- Joins a 3.2 mm PTFE tube to the open top of an extraction cartridge, tight at 5.5 bar, and is pushed in and pulled out by hand many times a day.
- One part must fit three cartridges: bores of 12.7, 8.9 and 5.6 mm. The largest has an outside diameter of 14.8 and a flange of 20 x 1.2 at its mouth.
- Pressure drives it out of the largest with 70 N. A spring clip of 0.76 mm sheet takes this: two parallel forks, 10.9 mm between their inner faces, with slots of 11.2 and 15 mm. One fork goes under the cartridge's flange and the other holds this part. The clip can be turned over.
- Cartridges stand 35 mm apart.
- Organic solvents and acids flow through it.
- 1,200 a year.

PTFE stands every solvent and is soft enough to seal by a push fit, without rings. The adapter is turned from rod.

The plug has three steps, of 12.86, 9 and 5.7 mm, ending 8, 15 and 21 mm below the mouth. Each is 0.1 to 0.16 mm over its bore. A groove divides the largest into two sealing rings.

The neck has two clip grooves. One lies 9.5 mm above the mouth, for the largest cartridge; the other lies 8 mm lower, because the middle cartridge seats 8 mm lower and takes the clip turned over. Their roots are 0.6 mm over the forks' slots, so the clip grips. The smallest cartridge has no clip: 14 N rests on friction, which needs a test.

The tube enters a 3.2 mm lead-in and is drawn through a 3 mm bore that seals on it. An M3 set screw from the side pinches it by 0.3 mm. The 26 mm head gives fingers a grip and the screw its thread.

CAD program (build123d, mm):

```python
"""Cartridge adapter."""

from build123d import *

TUBE_D = 3.2
CARTRIDGE_BORE = 12.7
ADAPTER_D, ADAPTER_H, ADAPTER_HEAD, ADAPTER_NECK_D, ADAPTER_SCREW_Z = 26, 22, 11, 17, 16.5
ADAPTER_STEPS = [(CARTRIDGE_BORE + 0.16, 8), (9, 15), (5.7, 21)]  # diameter and depth for 6, 3 and 1 mL cartridges
FORK_SLOTS = (11.2, 15)
FORK_Z = 9.5
FORK_GROOVE_W = 1.5
FORK_PINCH = 0.6
ADAPTER_GROOVES = [(FORK_Z, FORK_SLOTS[0] + FORK_PINCH, FORK_GROOVE_W), (FORK_Z - ADAPTER_STEPS[0][1], FORK_SLOTS[1] + FORK_PINCH, FORK_GROOVE_W), (-5, 12.2, 2)]
TUBE_SEAL_D = 3
TUBE_LEAD_IN = 12
UP = (0, 0, 1)
RIGHT = (1, 0, 0)
BACK = (0, 1, 0)
FRONT = (0, -1, 0)
HANGING = (Align.CENTER, Align.CENTER, Align.MAX)


def spot(point, out=UP, along=None):
    """A place whose z axis points along out."""
    return Location(Plane(point, x_dir=along or (BACK if out[0] else RIGHT), z_dir=out))


def half_section(points):
    """A closed outline of (radius, z), to revolve about z."""
    with BuildSketch(Plane.XZ) as outline:
        Polygon(*points, align=None)
    return outline.sketch


def holes(points, out, d, depth, tip=False, lead=0.0):
    """Holes in a face that looks along out; tip leaves the drill's point, lead is a chamfer at the mouth."""
    with Locations(*[spot(p, out) for p in points]):
        Cylinder(d / 2, depth, align=HANGING, mode=Mode.SUBTRACT)
        if lead:
            Cone(d / 2, d / 2 + lead, lead, align=HANGING, mode=Mode.SUBTRACT)
        if tip:
            with Locations((0, 0, -depth)):
                Cone(0, d / 2, 0.3 * d, align=HANGING, mode=Mode.SUBTRACT)


r, bore, neck = ADAPTER_D / 2, TUBE_SEAL_D / 2, ADAPTER_NECK_D / 2
outline, top = [(bore, ADAPTER_H), (r - 1.5, ADAPTER_H), (r, ADAPTER_H - 1.5), (r, ADAPTER_H - ADAPTER_HEAD), (neck, ADAPTER_H - ADAPTER_HEAD), (neck, 0)], 0
for d, depth in ADAPTER_STEPS:
    outline += [(d / 2, -top), (d / 2, 0.7 - depth), (d / 2 - 0.5, -depth)]
    top = depth
with BuildPart() as adapter:
    revolve(half_section(outline + [(bore, -top)]), Axis.Z)
    for z, root, width in ADAPTER_GROOVES:
        revolve(half_section([(root / 2, z), (r, z), (r, z + width), (root / 2, z + width)]), Axis.Z, mode=Mode.SUBTRACT)
    holes([(0, 0, ADAPTER_H)], UP, TUBE_D, TUBE_LEAD_IN)
    holes([(0, -r, ADAPTER_SCREW_Z)], FRONT, 2.5, r)
    holes([(0, -r, ADAPTER_SCREW_Z)], FRONT, 3, r - 0.8)

result = adapter.part
```
